When a robot backs into something, a sprung plate moves in, and a bar under it must press a stop button wherever the push comes.

Datum: the case's face at the button's axis; x along the bar, y outward.
- Button: 40 mm mushroom, top at y = 39; it bottoms after 5 mm. The bar must land on the case after 4.
- Guide rods: 12 mm, at x = ±186. When one end goes in first, they need up to 6 mm more room outward.
- A cone on each rod carries the bar by its holes; it is 13.5 mm across at y = 16, where the bar's inner face rests.
- Springs round the rods: 28 mm outside diameter within, 33 outside. The outer ones reach 100 N each.
- Pushed home, the plate comes to y = 49, where a 25 mm bush round each rod lands on the bar's end; its sides are at x = ±208.
- Wet, corrosive air.
- Two a machine, 120 a year.

The button stands 39 mm out but the springs need the bar's ends at 16, so the bar is a bridge: raised in the middle, with a 38 mm wide tab at each end. It is one piece of 2 mm 304, laser-cut and folded.

The middle is a channel 48 mm wide, which leaves 2 mm on each side of the mushroom. Its lips are 14 mm deep for stiffness. Over the middle 44 mm they run on down to y = 4 as legs, and these land on the case before the button bottoms.

Slots in the tabs, 13.5 mm wide and 6 mm longer than that, sit on the cones and let the bar tilt.

Once it has landed, the springs bend the ends inward. The weakest place is the flat strip where the lips stop, 40 mm from the rod, or 46 when one end goes in first: 100 × 46 / 25.3 = 182 MPa. That is under 304's 205, without much to spare.

The bar is too weak to stop the plate. With a plate that stops on its bushes, the rest of the push comes on top of the springs, and an end bends for good at 205 × 25.3 / 46 = 113 N, only 13 N above its spring. So the plate's designer is asked for sides that reach 50 mm in from its inner face. They land on the case with the plate at y = 50, 1 mm before the bushes reach the bar, and the bar relies on them. Its own ends stop at x = ±205, which leaves 3 mm to each side.

CAD program (FreeCAD, mm):

```python
"""Trip bar. A channel over a mushroom button, pressed in by either end. Its legs land on the case, at y = 0, before the button bottoms."""

import math

import FreeCAD as App
import Part
from FreeCAD import Vector

X, Y, Z = Vector(1, 0, 0), Vector(0, 1, 0), Vector(0, 0, 1)
SIDES = (-1, 1)
WALL_T = 2
PLATE_T = 3
HOLDER_T = 6
CASE_TO = 1930
TRIP = 4
STOP_X = 186
MUSHROOM_H = 39
RETURN_SPRING = (28, 1.5, 2.5, 34, 16)
TAB_Y = CASE_TO + RETURN_SPRING[4]
TRIP_W, TRIP_HALF, TRIP_RIB, TRIP_LEG_HALF = 48, 146, 14, 22
TAB_W, TAB_FROM, TAB_TO, TAB_SLOT, TAB_ROOM = 38, 160, 205, 13.5, 6


def outline(points, radii):
    """Face inside a closed outline, whose right-angled corners are rounded where their radius is not 0."""
    corners = []
    for i, (p, r) in enumerate(zip(points, radii)):
        if r == 0:
            corners.append((p,))
            continue
        u = (points[i - 1] - p).normalize()
        v = (points[(i + 1) % len(points)] - p).normalize()
        corners.append((p + u * r, p + (u + v) * (r * (1 - math.sqrt(0.5))), p + v * r))
    edges = []
    for i, corner in enumerate(corners):
        edges.append(Part.LineSegment(corners[i - 1][-1], corner[0]).toShape())
        if len(corner) == 3:
            edges.append(Part.Arc(*corner).toShape())
    return Part.Face(Part.Wire(edges))


def bend_radius(t):
    return t if t < PLATE_T else t + 1 if t < HOLDER_T else 1.5 * t


def folded(t, axis, length, *points):
    """Folded sheet, extruded along an axis: the points run along one face of its section, and the metal lies to their left."""
    face = [Vector(*p) for p in points]
    ways = [(b - a).normalize() for a, b in zip(face, face[1:])]
    lefts = [axis.cross(way) for way in (ways[0], *ways, ways[-1])]
    back = [p + (m + n) * (t / (1 + m.dot(n))) for p, m, n in zip(face, lefts, lefts[1:])]
    inner, outer = bend_radius(t), bend_radius(t) + t
    face_radii, back_radii = [0], [0]
    for before, after in zip(ways, ways[1:]):
        left_turn = before.cross(after).dot(axis) > 0
        face_radii.append(outer if left_turn else inner)
        back_radii.append(inner if left_turn else outer)
    section = outline(face + back[::-1], face_radii + [0] + back_radii[::-1] + [0]) if False else outline(
        face + back[::-1], face_radii + [0, 0] + back_radii[:0:-1] + [0])
    return section.extrude(axis * length)


def long_hole(point, d, travel, reach=9):
    """Cutter for a hole that is long in x and reaches both ways in y from its point."""
    r, h = d / 2, travel / 2
    start = Vector(*point) - Y * reach
    a, b = start - X * h - Z * r, start + X * h - Z * r
    c, e = start + X * h + Z * r, start - X * h + Z * r
    wire = Part.Wire([
        Part.LineSegment(a, b).toShape(),
        Part.Arc(b, start + X * (h + r), c).toShape(),
        Part.LineSegment(c, e).toShape(),
        Part.Arc(e, start - X * (h + r), a).toShape(),
    ])
    return Part.Face(wire).extrude(Y * (2 * reach))


top, tab, half = MUSHROOM_H + WALL_T, TAB_Y - CASE_TO + WALL_T, TRIP_W / 2
channel, legs = [
    folded(WALL_T, X, 2 * reach, (-reach, edge, -half), (-reach, top, -half), (-reach, top, half), (-reach, edge, half))
    for reach, edge in ((TRIP_HALF, top - TRIP_RIB), (TRIP_LEG_HALF, TRIP))
]
low = -TAB_W / 2
strip = folded(WALL_T, Z, TAB_W, (TAB_TO, tab, low), (TAB_FROM, tab, low), (TAB_FROM, top, low), (-TAB_FROM, top, low), (-TAB_FROM, tab, low), (-TAB_TO, tab, low))
bar = channel.fuse(legs).removeSplitter().fuse(strip).removeSplitter()
for side in SIDES:
    bar = bar.cut(long_hole((side * (STOP_X + TAB_ROOM / 2), tab, 0), TAB_SLOT, TAB_ROOM))

result = bar
Part.show(result)
```
